Metal powder for laser cladding is blown into the melt pool from the side through this nozzle. Its holder has a 12.1 mm bore, 34 mm deep, with an M6 clamping screw 12 mm from the mouth and an 8 mm powder passage behind. The nozzle's axis crosses the laser beam 198 mm from that mouth, at 18°; the tip should stop about 30 mm short of the crossing, adjustable by a few millimetres, and no part may come within 5 mm of the beam's axis. It faces reflected laser light, heat and spatter, and in a collision it should bend before the holder or optics suffer. Plan on 300 a year, one per head.

Copper reflects much of the stray laser light and carries the heat back to the holder. The nozzle is sawn from thick tube, 12 mm outside with a 4 mm bore, and needs only its tip tapered.

It is 192 mm long. With 26 mm in the holder, the tip stands 166 mm out and 32 mm short of the crossing; the other 8 mm of the bore's depth, and a little less grip, allow for adjustment. At that place the axes are 32 x sin 18° = 9.9 mm apart. A plain 12 mm end would come within about 4 mm of the beam's axis, so the last 24 mm taper to 6 mm, which leaves 7 mm. If the copper yields at 200 MPa, some 200 N at the tip bends the tube, and a new one is cheap.

The model, in CadQuery:

```python
"""Powder nozzle."""

import cadquery as cq

NOZZLE_D, NOZZLE_WALL, NOZZLE_LENGTH = 12, 4, 192
NOZZLE_TIP = (6, 24)

bore, (tip, taper) = NOZZLE_D / 2 - NOZZLE_WALL, NOZZLE_TIP
result = (
    cq.Workplane("XZ")
    .polyline([
        (bore, 0),
        (NOZZLE_D / 2, 0),
        (NOZZLE_D / 2, NOZZLE_LENGTH - taper),
        (tip / 2, NOZZLE_LENGTH),
        (bore, NOZZLE_LENGTH),
    ])
    .close()
    .revolve(360, (0, 0, 0), (0, 1, 0))
)
```
